A gate valve shuts by pressing two metal discs outward. This ring is the fixed face that one of them seals on. Heights are taken from the floor of its pocket in the valve body.

- Pocket: 94 mm bore, 7 mm deep, in cast steel. At its two sides the body's wall curves in and makes it up to 9.6 mm deep. An 80 mm passage leads on from its floor and must not be narrowed. The passage lies at 5° to the pocket's axis and crosses it 12 mm above the floor.
- Nothing may leak between ring and body, and the ring stays in for the valve's life.
- Disc: hardened 420 stainless, with a flat band from 78 to 94 mm diameter that comes to rest 12 mm above the floor. It presses with 42 kN.
- Seal at 17.6 bar in test.
- Media: water, light oil and saturated steam, up to 150 °C.
- Each valve has two, so 4,000 are needed a year.

One seat must serve oil as well as steam at 150 °C. EPDM swells in oil and NBR hardens in such steam, so the seat is bare metal.

I chose 304 stainless. It doesn't rust in water, and it can be welded to the cast-steel body, which closes the leak path round the outside. The ring is turned from tube, as solid bar would waste the whole 82.5 mm core.

It is 93.9 mm outside, an easy fit in the pocket, with a 0.5 mm chamfer to lead it in. At 12 mm long it stands 5 mm out of the pocket, but only 2.4 mm at the two sides. The weld runs in the corner there, away from the sealing face. At the sides its leg must stay within 2 mm to keep below that face. Welding can still pull the ring out of flat, so the face is lapped afterwards.

Chamfers of 1 mm leave a sealing face from 84.5 to 92 mm diameter. The disc's band overlaps it on both sides, and the pressure on it is 42,000 / 1,040 = 40 MPa.

The bore is 82.5 mm, wider than the passage, because it leans 5° with the pocket. At 80 mm, one edge would jut 40 - (40 cos 5° - 12 sin 5°) = 1.2 mm into the passage at the floor. At 82.5 mm that edge lies 41.25 cos 5° - 12 sin 5° = 40.05 mm from the passage's axis, just outside its 40 mm radius.

CAD program (build123d, mm):

```python
"""Seat ring. Z = 0 is the sealing face, and Z runs down into the pocket, whose floor is at Z = 12."""

from build123d import *

SEAT_BORE = 82.5  # leans 5 degrees with the pocket, and still clears the 80 mm passage
SEAT_D = 94
SEAT_L = 12


def spin(profile, plane=Plane.XY, mode=Mode.ADD):
    """Revolves (radius, height) corners about the plane's normal; a third number rounds that corner."""
    with BuildSketch(Plane(plane.location * Plane.XZ.location)) as section:
        Polygon(*[p[:2] for p in profile], align=None)
        for r, z, radius in (p for p in profile if len(p) == 3):
            fillet(section.vertices().sort_by_distance((r, z, 0))[0], radius)
    revolve(section.sketch, Axis(plane.origin, plane.z_dir), mode=mode)


SEAT_OUT = [(SEAT_D / 2 - 1, 0), (SEAT_D / 2 - 0.05, 1), (SEAT_D / 2 - 0.05, SEAT_L - 0.5), (SEAT_D / 2 - 0.5, SEAT_L)]
SEAT_IN = [(SEAT_BORE / 2 + 1, 0), (SEAT_BORE / 2, 1), (SEAT_BORE / 2, SEAT_L)]
outside = SEAT_OUT
inside = SEAT_IN

with BuildPart() as piece:
    spin(outside + (inside or [(0, outside[0][1]), (0, outside[-1][1])])[::-1])

result = piece.part
```
